- Keeps dust out of a ball guide by sweeping the raceway ahead of the balls, at up to 500 mm/s, in grease.
- Datum: the ball centre line; y runs into the raceway, z up.
- Raceway: face at y = 0.5. Its groove fits a 4 mm ball, with a relief at z = 0 that is 1.5 mm wide and ends at y = 3.75.
- It sits on a plastic cap that covers y = −13.5 to −0.5, z = ±10.5. Two collars stand up from the cap at y = −8, z = ±7, each 5.3 mm across and 1.25 mm high. A flat plate is screwed down onto them.
- A 1 mm wire passes through at y = −3, z = 0.
- Drag must stay low, since four of these share the motor's small reserve.
- 4,800 a year.

A flat profile is enough, because the groove is the same all along. So it is die cut from 1.5 mm NBR sheet, which stands grease and needs no mould.

Once clamped, the lip follows the groove and stands 0.2 mm beyond the ball's radius. A tab at its tip fills the relief with 0.1 mm of interference on each side and some 0.14 mm at the bottom. That is contact all round with little pressure, to keep the drag down, and it rests on the set-back below.

The rest follows the cap's outline. Two notches, 5.3 mm wide and open at the edge, fit round the collars. With the plate resting on them at 1.25 mm, the 1.5 mm sheet is squeezed by a sixth, which holds it. A 1.5 mm hole passes the wire.

Squeezed rubber keeps its volume, though. The plate takes 0.25 mm from about 205 mm² of sheet, or 51 mm³, and collars and wire leave it only some 70 mm of free edge. The lip stands out beyond the plate and stays 1.5 mm thick, so it is pushed out by about 51 / (70 × 1.5) = 0.49 mm. Cut to its working place, the tab would meet the relief's bottom with some 0.6 mm instead of 0.1 mm, and the drag would not be low. Lip and tab are therefore cut 0.45 mm back toward the cap, a little less than they move, so that they still touch: 0.1 + 0.49 − 0.45 = 0.14 mm is left at the bottom. The edge doesn't swell evenly, so before the die is made, a sample cut by knife to this shape must be clamped between cap and plate and measured, and the set-back corrected by what it shows.

The part in CadQuery (millimetres):

```python
"""Wiper. The origin is the middle of the balls' turn, 5 mm from the ball centre line on the cap's side: x is the brief's y + 5, and y is its z."""

import math
import cadquery as cq

BALL_D, ROW_Y = 4, 39  # the balls are picked in steps of 0.002 for a light preload
TURN_R = 5
TURN_Y = ROW_Y - TURN_R
GUIDE_GAP = 0.5  # from the line of the balls to each raceway's face
WIRE_Y = 2.8
ROOT_D = 1.5
RACEWAY_ROOT_Y = WIRE_Y + 0.2
FLANK_Y = ROW_Y - GUIDE_GAP
RETURN_H = 21
RETURN_IN = 8.5
RETURN_CORNER = 3
RETURN_SCREWS = [(-3, -7), (-3, 7)]  # from the middle of the turn
PEG_D = 5.3
HOOK_Y = 2
WIPER_HOLE_D = 1.5
WIPER_T = 1.5
WIPER_PRESS = 0.2
WIPER_BACK = 0.45  # lip and tab are cut so far back, as the clamped sheet swells and pushes them out


def plate(corners, thickness):
    """A plate through corners (x, y) or (x, y, radius)."""
    body = cq.Workplane("XY").polyline([c[:2] for c in corners]).close().extrude(thickness)
    for x, y, radius in (c for c in corners if len(c) > 2):
        corner = cq.selectors.NearestToPointSelector((x, y, thickness / 2))
        body = body.edges("|Z").edges(corner).fillet(radius)
    return body


def wiper_corners():
    """The cap's outline, notched for its collars, with a lip that fills the raceway's arch and relief."""
    (y, z), r, top, flank = RETURN_SCREWS[1], PEG_D / 2, RETURN_H / 2, FLANK_Y - TURN_Y
    lip, tab, slant = BALL_D / 2 + WIPER_PRESS, (ROOT_D + WIPER_PRESS) / 2, math.radians(30)
    middle = TURN_R - WIPER_BACK  # of the lip's round; clamping brings it to the line of the balls
    half = [
        (middle + RACEWAY_ROOT_Y + tab, tab, 0.7), (middle + (lip - tab * math.sin(slant)) / math.cos(slant), tab), (middle + lip * math.tan(slant), lip, lip), (flank, lip),
        (flank, top, RETURN_CORNER), (y + r, top), (y + r, z - r, 2.5), (y - r, z - r, 2.5), (y - r, top), (-RETURN_IN, top, 2.5),
    ]
    return [*half, *((c[0], -c[1], *c[2:]) for c in reversed(half))]


wiper = (
    plate(wiper_corners(), WIPER_T)
    .faces(">Z")
    .workplane(origin=(HOOK_Y, 0, WIPER_T))
    .hole(WIPER_HOLE_D)
)

result = wiper
```
